The drone's data link radio turns 4 W into heat and may reach 85 °C. Design the cover that shields it from rain and carries that heat away, in still air at 30 °C. We build 120 a year.

Take the wall behind the radio as zero depth and the radio's middle as x 0, z 0, in mm. The radio is 29.6 wide and 26 high, and its front lies at depth 22.3. Two soft thermal pads, 28 x 8 and 2 thick when free, stick to that front at z ±8.5; they want to be squeezed by a quarter. Between them a USB-C socket reaches depth 24.5 and must stay usable.

Four posts, 5.5 across, end at depth 23.8, at x ±18, z 9.5 and −13.5. They take 2.2 mm thread-forming screws. The radio's lead sockets point downward at depth 9: one of 6.5 at x 0, two of 5 at x ±12. They end 10 and 12 below the radio.

A printed cover would keep the rain off and the heat in, so this one is milled from a block of 6061. The pads should end up 1.5 mm thick, which puts the inner face at 22.3 + 1.5 = 23.8 mm, exactly where the posts end. The screws then pull the face onto the posts, and the squeeze is right without adjustment.

The pads cost little: 1.5 mm over 448 mm² at 3 W/m K is 1.1 K per watt, or under 5 K. The rest depends on surface, so the cover is larger than the radio, 47 x 37 x 25 mm without its fins. A plain box of that size isn't enough. Its outside is about 54 cm² and sheds some 14 W/m² K in still air, nearly half of it by radiation, so the cover must be anodised. Even then 4 W would warm it by 53 K, and the radio would reach 30 + 53 + 4.5, or about 87 °C: 2 °C over its limit.

So the cover has six upright fins on its top, where there is room: 12 mm high, 1.5 mm thick, 8 mm from one to the next, and 16 mm long, from the bevel to 5 mm short of the back. The flight controller stands on soft dampers only 1 mm behind the cover's back, and hot fins mustn't touch it. The fins add 23 cm² at some 10 W/m² K, which brings the cover's rise down to 41 K. I then expect the radio at about 75 °C; that needs a test.

Walls are 1.2 mm. The upper front edge has a 4 mm bevel, and the pocket is stepped behind it so that the wall stays 1.2 mm there too. A 12 x 7 mm opening frees the USB socket. Left open it would let rain in, so a soft rubber cap plugs into the socket and covers the opening with a flange of 16 x 11 mm, 2 mm thick. The cap comes out only while the socket is in use, and must be back in before the drone flies. The three lead notches are open at the back, so the cover slides on over finished leads.

The part in FreeCAD (millimetres):

```python
"""Radio cover, and the radio's heat sink, with fins on its top. Its open back lies on y = 0, and depth runs toward -y."""

import FreeCAD as App
import Part
from FreeCAD import Vector

CORNERS = [(-1, -1), (1, -1), (1, 1), (-1, 1)]  # signs of x and z
Y = Vector(0, 1, 0)


def four(x, y):
    return [(sx * x, sy * y) for sx, sy in CORNERS]


RADIO_SIZE, RADIO_Z, RADIO_WALL, RADIO_BEVEL, RADIO_STEP = (47, 25, 37), 30, 1.2, 4, 4.5
RADIO_FINS, RADIO_FIN_PITCH, RADIO_FIN_T, RADIO_FIN_H, RADIO_FIN_BACK = 6, 8, 1.5, 12, 5  # they stop short of the back, clear of the flight controller
RADIO_LEADS, RADIO_LEAD_Y = ((0, 6.5, 10), (-12, 5, 12), (12, 5, 12)), -9  # x, diameter and length of the sockets for the loom and the two aerials
RADIO_SCREWS = [(x, RADIO_Z - 2 + z) for x, z in four(18, 11.5)]


def rods(places, way, d, length):
    return [Part.makeCylinder(d / 2, length, Vector(*p), way) for p in places]


def block(xs, ys, zs):
    return Part.makeBox(abs(xs[1] - xs[0]), abs(ys[1] - ys[0]), abs(zs[1] - zs[0]), Vector(min(xs), min(ys), min(zs)))


def either(half):
    return -half, half


def oblong(xs, ys, zs, r):
    """A block with its four edges along y rounded."""
    box = block(xs, ys, zs)
    return box.makeFillet(r, [e for e in box.Edges if abs(e.Vertexes[0].Y - e.Vertexes[1].Y) > 1e-6])


w, deep, h = RADIO_SIZE[0] / 2, RADIO_SIZE[1], RADIO_SIZE[2] / 2

part = oblong(either(w), (-deep, 0), either(h), 3)

bevel = Part.makePolygon([
    Vector(-w, -deep, h),
    Vector(-w, -deep, h - RADIO_BEVEL),
    Vector(-w, RADIO_BEVEL - deep, h),
    Vector(-w, -deep, h),
])
part = part.cut(Part.Face(bevel).extrude(Vector(2 * w, 0, 0)))

for top, depth in ((h - RADIO_WALL, deep - RADIO_STEP), (h - RADIO_STEP, deep - RADIO_WALL)):  # a step behind the bevel
    part = part.cut(oblong(either(w - RADIO_WALL), (-depth, 0), (RADIO_WALL - h, top), 3.5))

part = part.cut(rods([(x, -deep, z - RADIO_Z) for x, z in RADIO_SCREWS], Y, 2.5, RADIO_WALL))

fins = []
for k in range(RADIO_FINS):  # rooted in the top wall
    x = (k - (RADIO_FINS - 1) / 2) * RADIO_FIN_PITCH
    fins.append(block((x - RADIO_FIN_T / 2, x + RADIO_FIN_T / 2), (RADIO_BEVEL - deep, -RADIO_FIN_BACK), (h - RADIO_WALL / 2, h + RADIO_FIN_H)))
part = part.fuse(fins).removeSplitter()

part = part.cut(oblong((-6, 6), (-deep, RADIO_WALL - deep), (-3.5, 3.5), 2.5))  # USB-C; a rubber cap keeps the rain out

for x, d, _ in RADIO_LEADS:  # notches
    part = part.cut(block((x - d / 2 - 0.3, x + d / 2 + 0.3), (0, RADIO_LEAD_Y - d / 2 - 0.3), (-h, RADIO_WALL - h)))

result = part.removeSplitter()
Part.show(result)
```
